- Reinforces the thin front of an oven door from inside, where the pull handle is screwed on.
- Datum: middle of the handle, on the inner face of the door's 1.5 mm steel skin.
- The handle's outline is 185 mm high and 27 mm wide. Two M6 screws come through the skin 75 mm above and below the middle, and need threads that nobody has to hold from behind: the door is closed by then.
- An operator pulls or pushes with one hand, up to 100 N, in any direction. The grip stands 56 mm off the door.
- The skin is flat to 40 mm on the right of the middle, where a round corner begins. An insulating blanket lies behind and can be cut out locally.
- Dry room air, below 55 °C.
- Make 450 a year.

A hand on a grip 56 mm off the door twists the handle's feet as well as pulling them, and a 1.5 mm skin alone would flex around them. This flat plate lies behind the skin and spreads the load.

It is 3.04 mm thick, twice the skin, so by itself it is 2³ = 8 times as stiff in bending. At 220 x 64 mm it reaches about 18 mm past the handle's outline on every side, and its right edge stays 8 mm short of the round corner. The plate's own corners are R6.

Two 8.7 mm holes, 150 mm apart, take pressed-in M6 nuts. These stay in place when the handle is fitted or changed from outside.

DC01 sheet matches the skin and welds to it easily. A laser-cut blank without a bend is all that is needed, so 450 a year call for no tool.

The model, in FreeCAD:

```python
"""Pull doubler. Spot welded inside the shell; it spreads the handle's load."""

import FreeCAD as App
import Part
from FreeCAD import Vector

WALL = 3.04
CLINCH_NUTS = {3: (4.2, 6.3, 1.5), 4: (5.4, 7.9, 2), 5: (6.4, 8.7, 2), 6: (8.7, 11, 4)}  # hole, body, its height
PULL_SCREWS = (-75, 75)
DOUBLER, DOUBLER_R = (64, 220), 6  # behind the pull handle
Y = Vector(0, 1, 0)


def drill(shape, d, places):
    holes = [Part.makeCylinder(d / 2, WALL + 2, Vector(x, -1, z), Y) for x, z in places]
    return shape.cut(holes)


w, h = DOUBLER
part = Part.makeBox(w, WALL, h, Vector(-w / 2, 0, -h / 2))
corners = [e for e in part.Edges if e.BoundBox.YLength > WALL / 2]
part = part.makeFillet(DOUBLER_R, corners)
part = drill(part, CLINCH_NUTS[6][0], [(0, z) for z in PULL_SCREWS])

result = part
Part.show(result)
```
